A water turbine in a pool cleaner turns at 600 rpm and gives 0.09 N m, 0.18 N m at peak; this shaft carries its rotor and takes the torque out. Measured from the rotor's middle, the rotor's hub reaches 31.6 mm each way, a ball bearing of 6 mm bore lies from 32 to 38 mm on each side, a gear of 11.25 mm pitch radius has its hub from 38 to 59.5 mm on the right with its teeth centred at 55.5 mm, and a magnet carrier on the left has a stop face at 47 mm, through which an M3 screw reaches 5.5 mm further in. Rotor, gear and carrier have 6 mm bores with a flat 2.44 mm from the axis, the gear must not creep off, all of it stands in chlorinated or salted water, and 20,000 are needed a year.

Everything slides on from the ends, so one diameter serves the whole length: 5.96 mm, ground, which leaves 0.04 mm in the 6 mm bores. Stainless steel 316, turned from bar, suits the pool water.

One flat, 2.4 mm from the axis, runs from end to end. It drives rotor, gear and carrier, and takes a single milling pass.

The shaft is 109 mm long. Its left end stops at 47 mm, against the carrier's stop face, and is tapped M3 for 7.5 mm, so the screw's 5.5 mm don't bottom. On the right, a 4 mm groove at 59.6 mm takes a clip that holds the gear with 0.1 mm of play.

The overhung gear bends the shaft most at the right bearing. At peak, 0.18 N m / 11.25 mm gives 16 N, or 17 N with the tooth angle. Times 20.5 mm, on the 5.4 mm circle that fits inside the flat, that is about 23 MPa, which is low for this steel.

The part in OpenSCAD (millimetres):

```openscad
// Turbine shaft.

$fn = 96;
eps = 0.01;

TURBINE_SHAFT_D = 5.96;
TURBINE_FLAT = 2.4;
TURBINE_SHAFT_RIGHT = 62;
TURBINE_SHAFT_LEFT = 47;
TURBINE_CLIP_AT = 59.6;
CLIP_4 = [4, 9, 0.7];

SHAFT_CHAMFER = 0.5;
SHAFT_TAP = 3;
SHAFT_TAP_DEEP = 7.5;
SHAFT_DRILL_DEEP = 10;

module rod(d, z0, z1) {
    translate([0, 0, z0])
        cylinder(d = d, h = z1 - z0);
}

// The groove of an E-clip whose lower side lies at face.
module clip_groove(clip, face, d) {
    difference() {
        rod(d + 1, face - 0.025, face + clip[2] + 0.025);
        rod(clip[0], face - 1, face + 2);
    }
}

module shaft(d, ends, clip, clips, flat, flats) {
    difference() {
        hull() {
            rod(d - 2 * SHAFT_CHAMFER, ends[0], ends[1]);
            rod(d, ends[0] + SHAFT_CHAMFER, ends[1] - SHAFT_CHAMFER);
        }
        for (face = clips)
            clip_groove(clip, face, d);
        for (z = flats)
            translate([flat, -d, z[0] - eps])
                cube([d, 2 * d, z[1] - z[0] + 2 * eps]);
    }
}

end = -TURBINE_SHAFT_LEFT;

difference() {
    shaft(
        d = TURBINE_SHAFT_D,
        ends = [-TURBINE_SHAFT_LEFT, TURBINE_SHAFT_RIGHT],
        clip = CLIP_4,
        clips = [TURBINE_CLIP_AT],
        flat = TURBINE_FLAT,
        flats = [[-TURBINE_SHAFT_LEFT, TURBINE_SHAFT_RIGHT]]
    );
    rod(SHAFT_TAP, end - eps, end + SHAFT_TAP_DEEP);
    rod(SHAFT_TAP - 0.5, end - eps, end + SHAFT_DRILL_DEEP);
}
```
